Two plastic sprockets face each other on a steel shaft and must turn as one, freely on that shaft. Design the piece that joins them and carries them. Datum is the plane midway between them; everything is the same on both sides.

Each sprocket has a hexagon socket, 12.15 mm across flats, which opens at 1.5 mm from the datum and ends at 8.5 mm. From there a 7 mm bore runs on to 22.7 mm. Nylon thrust washers stand at 23 mm. The shaft is 4.96 mm thick, ground and nickel plated.

The pair turns at up to 200 rpm and passes on 0.08 N m at most. Each sprocket is pulled sideways by a track with about 6 N and carries up to 6 N from the floor. Indoor use with some dust; grease is allowed. It should need no setting at assembly. Yearly number: 6,000, two in each robot.

It is a coupling and a plain bearing in one, so I choose brass C360, which runs well on steel and turns easily. The bar is 12 mm hexagon, so the coupling's flats come with the stock and only the ends are turned.

The hexagon is 17 mm long and fills both sockets to their floors. Its corners are bevelled as a lead-in. On each side a 6.85 mm seat carries the sprocket's bore with 0.15 mm of play.

The bore is 5 mm, reamed in one pass, and leaves 0.04 mm for grease. At 200 rpm its surface moves at only 52 mm/s. The wall at the seats is 0.9 mm, ample for 0.08 N m.

The length of 45.75 mm leaves 0.25 mm of end play between the washers, with nothing to set. The ends stand slightly proud of the sprockets' bores, so the washers never clamp the sprockets.

The part in CadQuery (millimetres):

```python
"""Sleeve. Couples a front pair by its hexagon and runs, greased, on the shaft"""

import math

import cadquery as cq

MAIN_Y = 53  # back face of the main sprockets
HUB_GAP = 3  # between the hubs of a front pair
SPROCKET_W = 17
HUB_H = 4.5
SOCKET_AF, SOCKET_DEPTH = 12, 7  # 12 mm wheel hexagon
IDLER_BORE = 7
MOULDED_PLAY = 0.15  # of each shaft and hexagon in a sprocket
FLIPPER_Y = MAIN_Y + 2 * (SPROCKET_W + HUB_H) + HUB_GAP  # back face of the flipper sprockets
SHAFT_D = 5
END_PLAY = 0.25  # of each sleeve between its washers
SLEEVE_L = FLIPPER_Y - MAIN_Y - END_PLAY
SLEEVE_HEX_L = HUB_GAP + 2 * SOCKET_DEPTH
SEAT_D = IDLER_BORE - MOULDED_PLAY  # under an idler sprocket
CHAMFER = 0.3


def half_section(*points):
    """An outline of (radius, z) points, to be revolved about Z."""
    return cq.Workplane("XZ").polyline(points).close()


HEX_CHAMFER = 1.2  # takes the hexagon's corners off as a lead-in

seat, end, step, c = SEAT_D / 2, SLEEVE_L / 2, SLEEVE_HEX_L / 2, CHAMFER
flat = SOCKET_AF / 2 - 0.1
half = [(SHAFT_D / 2, end), (seat - c, end), (seat, end - c), (seat, step), (flat, step), (flat + HEX_CHAMFER, step - HEX_CHAMFER)]
section = half_section(*half, *[(r, -z) for r, z in reversed(half)])
hexagon = cq.Workplane("XY").polygon(6, SOCKET_AF / math.cos(math.pi / 6)).extrude(end, both=True)
sleeve = section.revolve(360, (0, 0, 0), (0, 1, 0)).intersect(hexagon)

result = sleeve
```
